Sixty times a year we need a cap for the end of a robot's forearm, the part that goes first between a box and the rack's posts, usable on either arm. Taking the tool axis and the forearm's centre plane as datum, the tool flange is 63 mm across with its face 22 mm inboard, and that face must stay free; the frame offers M4 threads on the axis and 35 mm up the arm, on faces 14 mm outboard, and two M3 threads 60 mm up, 15 mm either side of the middle, on a face 22 mm outboard. The forearm's covers, round and 73 mm across, end 67 mm up.

What matters is a shape that slides past a rack post, and that leaves the tool face alone. A PA12 powder print with a 1.5 mm wall gives it, painted like its neighbours.

The cap is a rounded shell with a 37 mm radius about the tool axis, 4 mm clear of the flange inside. It reaches 36.5 mm outboard, level with the covers behind it; at 32 mm their ends would stand out 4.5 mm beyond the cap, and a post would catch there as the arm goes in. Its outer edges are rounded to 36 mm, like the covers' ends, so that nothing hooks on them; rounded to 25 mm they would stand out 5 mm beyond the covers, and catch as the arm comes out. The inboard side is open and ends 0.5 mm behind the tool face, so a tool seats on metal. Towards the forearm it is open too, with a gap of 1.5 mm to the covers there.

Two M4 x 20 screws pass through 13 mm posts that reach in to the frame. Two M3 screws hold the corners near the seam, where the cap would otherwise be free to lift. All heads are sunk. It is symmetrical from front to back, so one piece serves both arms.

CAD program (OpenSCAD, mm):

```openscad
/*
Wrist cover.

The origin is on the elbow's axis, in the forearm's centre plane: z points up the arm, y inboard, and the tool axis lies at z = -495.
*/

$fn = 128;
eps = 0.01;

FOREARM = 495;
WALL = 1.5;
FOREARM_END = -428;
FOREARM_OUTER = -36.5;
FOREARM_EDGE = 36;
FOREARM_HALF = 22;

CLEAR = [[3, 3.4], [4, 4.5]];
FLAT_HEAD = 2.24;
REACH = 40;

// [d, grip, seats]
WRIST_SCREWS = [4, 13, [[0, -27, -FOREARM], [0, -27, -FOREARM + 35]]];
WRIST_SEAM_SCREWS = [3, 3, [for (x = [-15, 15]) [x, -FOREARM_HALF - 3, -435]]];


// Places its children at each seat, with their z pointing outboard.
module at_seats(screws) {
    for (p = screws[2])
        translate(p) rotate([90, 0, 0]) children();
}


module bosses(screws) {
    grip = screws[1];
    at_seats(screws)
        translate([0, 0, -grip]) cylinder(r = 6.5, h = REACH + grip);
}


// Clearance holes, countersunk for flat heads; the heads lie `sink` below the surface.
module passages(screws, sink) {
    d = screws[0];
    grip = screws[1];
    r = lookup(d, CLEAR) / 2;
    head = FLAT_HEAD * d / 2;
    at_seats(screws)
        rotate_extrude()
            polygon([
                [0, -grip - eps], [r, -grip - eps], [r, r - head],
                [head, 0], [head, sink], [0, sink]
            ]);
}


// Half of the body's section in x and y, rounded on the outboard side.
module half_section(width, y0, y1, edge) {
    polygon(concat(
        [[0, y0]],
        [for (i = [0 : $fn / 4])
            let (a = -90 + 360 * i / $fn)
            [width - edge + edge * cos(a), y0 + edge + edge * sin(a)]],
        [[width, y1], [0, y1]]
    ));
}


module wrist_body(wall = 0) {
    r = 37 - wall;
    flat = 0.5;  // half the straight length at the bottom
    y0 = FOREARM_OUTER + wall;  // as far outboard as the covers' end, and as round
    y1 = 21.5 + wall;
    edge = FOREARM_EDGE - wall;
    top = FOREARM_END - 1.5 + wall;

    hull()
        for (m = [0, 1])
            mirror([m, 0, 0]) translate([flat, 0, 0]) {
                translate([0, 0, -FOREARM - flat]) rotate([-90, 0, 0])
                    rotate_extrude() half_section(r - flat, y0, y1, edge);
                translate([0, 0, top - 1])
                    linear_extrude(height = 1) half_section(r - flat, y0, y1, edge);
            }
}


// A cover: the outer body less its room, with a boss and a sunk hole for each screw.
difference() {
    wrist_body();
    difference() {
        wrist_body(WALL);
        bosses(WRIST_SCREWS);
        bosses(WRIST_SEAM_SCREWS);
    }
    passages(WRIST_SCREWS, REACH);
    passages(WRIST_SEAM_SCREWS, REACH);
}
```
